Under a floor robot a lithium battery sits in a bay that opens downward. This cover closes the bay, and comes off with a screwdriver. Datum: the middle of the bay's opening; y forward, z up from the robot's flat underside. Sizes in mm.

- Bay opening 72 x 39. Beside it a pocket for the battery's plug opens at x = -25 to -9, y = -34.7 to -19.5.
- Round these openings the underside has a recess 1.6 deep for the cover, which follows its outline with a gap of 0.25. At each screw a room 9.4 across goes on up to the seat.
- The battery weighs 200 g, and its underside is at z = 3.0. A foam pad 2 thick goes under it and should be squeezed to 1.4.
- Bosses for 2.6 screws: (±28, 26.2) and (0, -26.2), with seats at z = 3.8. The screw heads are 4.9 across and 2.2 high.
- Nothing may stand below z = 0, where door strips pass.
- Allow 20 N from the battery when the robot is set down hard.
- It encloses a lithium battery: flame class V0.
- 100,000 a year.

Flame class V0 and a hard set-down lead to PC-ABS V0, which is tougher than flame-retardant ABS. It is moulded flat.

The plate is 1.6 mm thick. With its outer face flush, that leaves exactly 1.4 mm under the battery for the foam. Only the three screws carry the load, over 52.4 mm from front to rear: 20 x 52.4 / 4 = 262 N mm on a section 76 mm wide, or 262 / 32.4 = 8 MPa.

The plate laps the bay by 2 mm all round, and one lobe covers the plug's pocket too, so a single cover opens both. Round the screws it has ears 10 mm wide. There it rises in bosses to the seats at 3.8 mm, and recesses 2.3 mm deep sink the screw heads above the underside.

Two ribs, 1 mm high and 66 mm long, stiffen it crosswise and stay 0.4 mm clear of the battery. The gate is on the outer face. That face is flush, so on a plain plate the gate's vestige would stand a few tenths of a millimetre below z = 0, where nothing may. The gate therefore sits in a well 4 mm across and 0.6 mm deep at (-17, -27), under the plug's pocket, and a pad 8 mm across and 0.6 mm high on the inner face keeps the wall at 1.6 mm.

CAD program (CadQuery, mm):

```python
"""Battery cover. The origin lies on the floor under the robot's centre; the middle of the bay's opening, on the underside, is at (0, 60.8, 10)."""

import math
import cadquery as cq

DRAFT = 0.6  # degrees
CLEAR_D = 2.9
BELLY_Z = 10
BATTERY = (70, 37, 37)
BATTERY_Y = 60.8
BATTERY_SCREWS = [(28, 87), (-28, 87), (0, 34.6)]
PLUG = (12, 7)
PLUG_AT = (-17, 33)
DECK_RIB_Y = 23.6

BAY = (BATTERY[0] + 2, BATTERY[1] + 2)
COVER_T, COVER_EAR_Z = 1.6, 13.8
GATE_AT, GATE_WELL = (-17, 33.8), 0.6  # under the plug's pocket; the well's depth keeps the gate's vestige above the underside

belly = cq.Workplane("XY", origin=(0, 0, BELLY_Z))
inside = cq.Workplane("XY", origin=(0, 0, BELLY_Z + COVER_T))

plug_x, plug_y = PLUG_AT[0] - PLUG[0] / 2 - 4, DECK_RIB_Y + 1.5
over_plug = (
    cq.Workplane("XY", origin=(plug_x, plug_y, BELLY_Z))
    .box(-plug_x, BATTERY_Y - plug_y, COVER_T, centered=False)
    .edges("|Z")
    .fillet(2)
)
ears = (
    belly.pushPoints([(x, y + math.copysign(2, BATTERY_Y - y)) for x, y in BATTERY_SCREWS])
    .slot2D(14, 10, 90)
    .extrude(COVER_T)
)

cover = (
    cq.Workplane("XY", origin=(0, BATTERY_Y, BELLY_Z))
    .box(BAY[0] + 4, BAY[1] + 4, COVER_T, centered=(True, True, False))
    .edges("|Z")
    .fillet(2)
    .union(over_plug)
    .union(ears)
)

cover = (
    cover.union(belly.pushPoints(BATTERY_SCREWS).circle(8.8 / 2).extrude(COVER_EAR_Z - BELLY_Z, taper=DRAFT))
    .cut(belly.pushPoints(BATTERY_SCREWS).circle(5.6 / 2).extrude(COVER_EAR_Z - 1.5 - BELLY_Z))
    .cut(belly.pushPoints(BATTERY_SCREWS).circle(CLEAR_D / 2).extrude(COVER_EAR_Z - BELLY_Z))
)

cover = (
    cover.union(inside.pushPoints([(0, BATTERY_Y - 12), (0, BATTERY_Y + 12)]).rect(BATTERY[0] - 4, 1.2).extrude(1))  # ribs
    .union(inside.pushPoints([GATE_AT]).circle(8 / 2).extrude(GATE_WELL))  # keeps the wall over the gate's well
    .cut(belly.pushPoints([GATE_AT]).circle(4 / 2).extrude(GATE_WELL))
)

result = cover
```
